There is a round opening, 90 across, in the outer side of a robot's lower arm at the elbow. Through it the fitter reaches nine screws and a grease plug. It needs a lid.

The opening sits in the middle of a machined flat face that is 114.6 across. Four M4 threads, 8 deep, lie on a 102 circle at 45° to the arm's length. The lid carries nothing, but it gets welding spatter, dust and the odd knock, and must keep them and fingers out. It need not hold grease or water, because the plug behind it seals by itself. It comes off whenever the joint is greased. 1,500 a year, please.

A flat disc does this job, so I cut it by laser from 2 mm DC01 sheet; it needs no bend and no tool of its own. It is 114 across, within 0.3 of the machined face's edge, which leaves hardly a ledge for spatter and a 12 wide seat round the opening.

Four 4.5 holes on the 102 circle take M4 x 8 screws, which keep 6 of thread engaged and don't reach the bottom of the holes. The edge of each hole stays 3.75 outside the opening.

The blank is tumbled, as hands hold this edge at every greasing, and then powder coated against rust. With no load and no sealing to do, there is no gasket or rim.

CAD program (CadQuery, mm):

```python
"""Elbow cover."""

import cadquery as cq

CLEAR = {4: 4.5}  # ISO 273
ELBOW_HUB_D = 114
COVER_T = 2

# this lid's edges are drawn sharp and broken by tumbling
result = (
    cq.Workplane("XY")
    .circle(ELBOW_HUB_D / 2)
    .extrude(COVER_T)
    .polarArray((ELBOW_HUB_D - 12) / 2, 45, 360, 4)
    .circle(CLEAR[4] / 2)
    .cutThruAll()
)
```
